A metal-footed robot of 1.8 kg slips on polished tables, so each foot needs a grip layer underneath.

The underside is flat, 116 long and 76 wide, but the sheet curves upward along both long sides over the last 3.0. At toe and heel the corners are clipped: the end edge is 38 wide, and the clip runs back 9 to meet the start of the curve. Measured from the middle of the sole, left and right feet have the same outline. A window of about 50 x 39 lies under the servo and should be closed against dirt.

The layer must add little height and must not stick out where it could peel. The whole weight can stand on one foot. Use is indoors and dry. The yearly quantity is 2,000.

Pressure is no concern: of the pad's 7,700 mm² about 5,400 lie under flat metal, the rest under the window and the bends along its edges, and 18 N over 5,400 mm² is 3.3 kPa. Grip and adhesion decide, so the pad is self-adhesive rubber sheet, 1 mm thick, cut with a steel-rule die. A flat outline needs nothing more.

It is an octagon of 69.9 x 115 mm. On the long sides it ends where the sole begins to curve upward, so its edge is stuck to flat metal. At toe and heel it stays 0.5 mm inside the edge, where a scuffing step would otherwise lift it. The corners are rounded to 1.5 mm for the same reason.

The outline is symmetric about both centre lines, so one pad fits the left and the right foot, either way round. It has no holes, and so it closes the window under the servo.

The model, in FreeCAD:

```python
"""Sole pad. Self-adhesive rubber; it also closes the window under the servo."""

import math
import FreeCAD as App
import Part
from FreeCAD import Vector

SHEET = 1.52
CORNER = 1.5
SOLE_IN, SOLE_OUT, SOLE_LENGTH = 26, 50, 116
TOE_CLIP = (19, 9)
SOLE_PAD, SOLE_PAD_INSET = 1, 0.5


def tan(angle):
    return math.tan(math.radians(angle))


def setback(angle, t):
    """From a bend's outside corner to where the flat begins."""
    return 2 * t * tan(abs(angle) / 2)


BEND = setback(90, SHEET)


def outline(*points):
    """A closed outline through the points."""
    corners = [Vector(x, y, 0) for x, y in points]
    return Part.makePolygon(corners + corners[:1])


def sole_pad_corners():
    """About the middle of the sole, so that one pad suits both feet."""
    half, toe = (SOLE_IN + SOLE_OUT) / 2, SOLE_LENGTH / 2 - SOLE_PAD_INSET
    quarter = [(half - BEND, toe - TOE_CLIP[1]), (half - TOE_CLIP[0], toe)]
    top = quarter + [(-x, y) for x, y in reversed(quarter)]
    return top + [(-x, -y) for x, y in top]


sole = Part.Face(outline(*sole_pad_corners()))
pad = sole.extrude(Vector(0, 0, SOLE_PAD))
upright = [e for e in pad.Edges if e.BoundBox.ZLength > SOLE_PAD / 2]
pad = pad.makeFillet(CORNER, upright)

result = pad
Part.show(result)
```
